Needed: an outer bearing for a switch's level drive shaft, which also stops the rotor that the shaft drives. The shaft's 10 mm journal runs 48.5 mm in front of the flat rear wall; an 8 mm drive pin passes 30 mm below the shaft's axis, turns about an upright axis 30 mm from the bracket's near face, reaches 42 mm from that axis, and must be stopped 27.5 degrees to each side. Two 6 mm holes in the wall, 10 mm above and below the shaft's axis and 49 mm along from the upright axis, take M5 x 12 screws with 8 mm nuts. The shaft can pull with 1,100 N away from the wall, the pin strikes with an estimated 37 Nm about that upright axis, and the piece must go on after the shaft is in place; 2,000 a year, for 10,000 operations.

A bracket that follows the shaft into the box has to slide over the journal's end and bolt down, so I bend one L from 4 mm S355, laser cut. The upright has a 10.3 mm bearing hole, and the 36 mm wide foot has two 5.5 mm holes, 19 mm from the upright's near face.

Below the hole hang two prongs, 44.4 mm apart. That is twice 34 x tan 27.5° + 4 / cos 27.5°, so the pin meets them at 27.5 degrees on the far face. They end 35 mm below the axis, 1 mm past the pin's lower side.

Each prong is 12 mm wide. The pin's side meets it 40.4 mm along from the upright axis, so the blow is about 37 / 0.0404 = 920 N, 8 mm below the root. It comes square to the pin, 27.5 degrees off the prong's plane: 810 N along the plate give 6.5 Nm on 96 mm³, and 420 N across it give 3.4 Nm on 32 mm³, together about 170 MPa.

A pull of 1,100 N bends the foot at the edge of an 8 mm nut, 13 mm from the upright's middle: 14.3 Nm on 96 mm³, about 150 of 355 MPa.

The bend between upright and foot is the weakest place, and it sets the plate's thickness. On the front prong those 420 N act 63 mm from it: 26.5 Nm on 96 mm³, about 275 MPa, or 300 with the twist from the pin's 30 mm drop, where the steel yields at 355. In 3 mm plate the bend would carry 28 Nm on 54 mm³, about 520 MPa, and give way.

The thicker foot needs longer screws. Behind its 0.6 mm washer, the 1.5 mm wall and the 4 mm foot, an M5 x 12 screw has 5.9 mm left, and a lock nut is over 6 mm high. So I ask the box's designer for M5 x 16 screws in these two holes.

CAD program (CadQuery, mm):

```python
"""Shaft bracket. The origin lies on the shaft's axis, in the upright's near face: x runs to the rear wall, y up, and z along the shaft, away from the rotor. The foot lies on the rear wall. The drive pin swings between the two prongs, which stop the rotor."""

from math import cos, radians, tan
import cadquery as cq

SHEET, PLATE = 1.5, 4  # the box's rear wall; this bracket, whose bend would yield at 3
PLAY = 0.3
DEPTH = 150
PIVOT = (100, 211)
BRACKET_X = 172
JOURNAL_D = 10
JOURNAL_HOLE = JOURNAL_D + PLAY
BRACKET_SCREWS = [(191, 201), (191, 221)]
FLOOR_Y = DEPTH - SHEET
ROTOR_X = 142
SWING, OVERTRAVEL = 50, 2.5  # degrees: the shaft's throw of the rotor, and how much further out each prong stops it
PIN_DROP = 30
DRIVE_PIN = (8, 56)


def flange(at, way, wide, high, t, r):
    """A flange that turns up from a sheet on z = 0; its bend begins at `at` and runs out along `way`."""
    bent = (
        cq.Workplane("XZ")
        .moveTo(-1, 0)
        .lineTo(0, 0)
        .tangentArcPoint((r + t, r + t), relative=False)
        .lineTo(r + t, high)
        .lineTo(r, high)
        .lineTo(r, r + t)
        .tangentArcPoint((0, t), relative=False)
        .lineTo(-1, t)
        .close()
        .extrude(wide / 2, both=True)
    )
    return bent.rotate((0, 0, 0), (0, 0, 1), way).translate((*at, 0))


back, swing, tip = FLOOR_Y - PIVOT[0], radians(SWING / 2 + OVERTRAVEL), -PIN_DROP - 5
stop, bend = (BRACKET_X + PLATE - ROTOR_X) * tan(swing) + DRIVE_PIN[0] / 2 / cos(swing), back - 2 * PLATE
bracket = (
    cq.Workplane("XY")
    .polyline([
        (bend, 18), (-12, 18), (-stop - 12, -12), (-stop - 12, tip), (-stop, tip), (-stop, -22),
        (stop, -22), (stop, tip), (stop + 12, tip), (stop + 12, -18), (bend, -18),
    ])
    .close()
    .extrude(PLATE)
    .edges("|Z and (not >X)")
    .fillet(3)
    .faces(">Z")
    .workplane(origin=(0, 0, 0))
    .hole(JOURNAL_HOLE)
    .union(flange((bend, 0), 0, 36, 28, PLATE, PLATE))
)
bracket = bracket.cut(
    cq.Workplane("YZ", origin=(back, 0, 0))
    .pushPoints([(z - PIVOT[1], x - BRACKET_X) for x, z in BRACKET_SCREWS])
    .circle(2.75)
    .extrude(-PLATE)
)

result = bracket
```
